- Job: the roof of a small rover's dust-tight body. It ties the two end walls together and carries a circuit board underneath. 10 a year.
- Datum: middle of the outer face; x along the body, y across, depth inward.
- End walls: rims start at x = ±54.5. Inside them a ledge, 2.5 deep, runs in to x = ±48.5. Each wall has 2.7 mm screw holes along x at y = ±10, 5.5 deep.
- Side covers meet the deck at y = ±19. They carry 1.5 mm sponge that needs a 1 mm gap, from y = ±18.
- Sponge strips, 2.5 wide and 1.5 thick, seal the deck to the ledges and also need squeezing to 1 mm.
- Board: M2 holes at (-36, 14.75), (-36, -1.75), (36, -1.75) and (15, 10.25), with 3 mm of air above it.
- Load: a 100 N hand push at the middle.
- Indoors, abrasive dust; keep it light.

The deck is a beam between two ledges, with threads at its ends and board posts in between. I mill it from 6061-T6, so plate, lugs and posts are one piece with no seams for dust.

The plate is 2.5 mm thick. A pocket 64 × 21 mm and 1 mm deep lightens it between the posts. The push bends a 97 mm span: 100 × 97 / 4 = 2,425 N mm, or about 120 MPa at the pocketed section, under half of yield.

Two lugs at each end, 8.5 mm high, take M2.5 threads at y = ±10. The holes are blind, 5 mm deep in 6.5 mm lugs.

The long edges step in to y = ±18 for the sponge, leaving a 0.8 mm lip outside that stops 0.1 mm short of the cover. A groove 3 mm wide and 1 mm deep at each end holds the strip. Four 5 mm posts stand 3 mm off the plate, tapped M2 and closed toward the outside.

CAD program (CadQuery, mm):

```python
"""Top deck."""

import cadquery as cq

BODY_L = 114
FLANGE_T = 2.5  # rim of the end plate
LEDGE_W = 6  # ring that carries covers and decks
SEAM_GAP = 0.1
PANEL_L = BODY_L - 2 * (FLANGE_T + SEAM_GAP)
RING_X = BODY_L / 2 - FLANGE_T - LEDGE_W
SEAM_Y = 19  # the side covers meet the deck here
GASKET_GAP = 1  # depth of its rebates, which squeeze it by a third however tight the screws are
GASKET_LIP = 0.8  # metal edge of the deck, outside the gasket; it stands a seam's gap off the cover
DECK_W = 2 * (SEAM_Y - SEAM_GAP)
GROOVE_W = 3
STRIP_X = RING_X + SEAM_GAP + GROOVE_W / 2  # the strip's ends meet the gaskets
DECK_T = 2.5
LUG_L = 6.5
LUG_H = 8.5
LUG_GAP = 12  # between the two screws
LUG_W = SEAM_Y - GASKET_GAP - LUG_GAP / 2
FLOOR_POCKET_DEPTH, FLOOR_POCKET_R = 1, 6.5  # for lightness
DECK_POCKET = (64, 21, -4.5)
DECK_SCREW_Y = 10
DECK_SCREW_DEPTH = 5.5  # under the deck's outer face
LUG_HOLE_DEPTH = 5  # blind
POST_D = 5
CONTROL_BOARD_Y = 7.25
CONTROL_POST_H, CONTROL_HOLE_DEPTH = 3, 4
CONTROL_HOLES = [(-36, 7.5), (-36, -9), (36, -9), (15, 3)]
CONTROL_POSTS = [(x, y + CONTROL_BOARD_Y) for x, y in CONTROL_HOLES]


def floor_pocket(length, width, y):
    return (
        cq.Workplane("XY", origin=(0, y, DECK_T - FLOOR_POCKET_DEPTH))
        .rect(length, width)
        .extrude(FLOOR_POCKET_DEPTH)
        .edges("|Z")
        .fillet(FLOOR_POCKET_R)
    )


def deck_blank(pocket):
    """The deck without its board posts: the outer face on z = 0, a pocket, a rebate for each gasket, and a groove and two tapped lugs at each end."""
    plate = cq.Workplane("XY").rect(PANEL_L, 2 * (SEAM_Y - GASKET_GAP)).extrude(DECK_T)
    lugs = (
        cq.Workplane("XY")
        .rarray(2 * RING_X - LUG_L, LUG_GAP + LUG_W, 2, 2)
        .rect(LUG_L, LUG_W)
        .extrude(LUG_H)
    )
    grooves = (
        cq.Workplane("XY", origin=(0, 0, DECK_T))
        .rarray(2 * STRIP_X, 1, 2, 1)
        .rect(GROOVE_W, DECK_W)
        .extrude(-GASKET_GAP)
    )
    lug_holes = (
        cq.Workplane("YZ", origin=(RING_X, 0, 0))
        .pushPoints([(-DECK_SCREW_Y, DECK_SCREW_DEPTH), (DECK_SCREW_Y, DECK_SCREW_DEPTH)])
        .circle(1.25)  # M2.5
        .extrude(-LUG_HOLE_DEPTH)
    )
    return (
        cq.Workplane("XY")
        .rect(PANEL_L, DECK_W)
        .extrude(GASKET_LIP)
        .union(plate)
        .union(lugs)
        .cut(floor_pocket(*pocket))
        .cut(grooves)
        .cut(lug_holes)
        .cut(lug_holes.mirror("YZ"))
    )


# posts for the controller
posts = (
    cq.Workplane("XY")
    .pushPoints(CONTROL_POSTS)
    .circle(POST_D / 2)
    .extrude(DECK_T + CONTROL_POST_H)
)
post_holes = (
    cq.Workplane("XY", origin=(0, 0, DECK_T + CONTROL_POST_H))
    .pushPoints(CONTROL_POSTS)
    .circle(1)  # M2
    .extrude(-CONTROL_HOLE_DEPTH)
)

result = deck_blank(DECK_POCKET).union(posts).cut(post_holes)
```
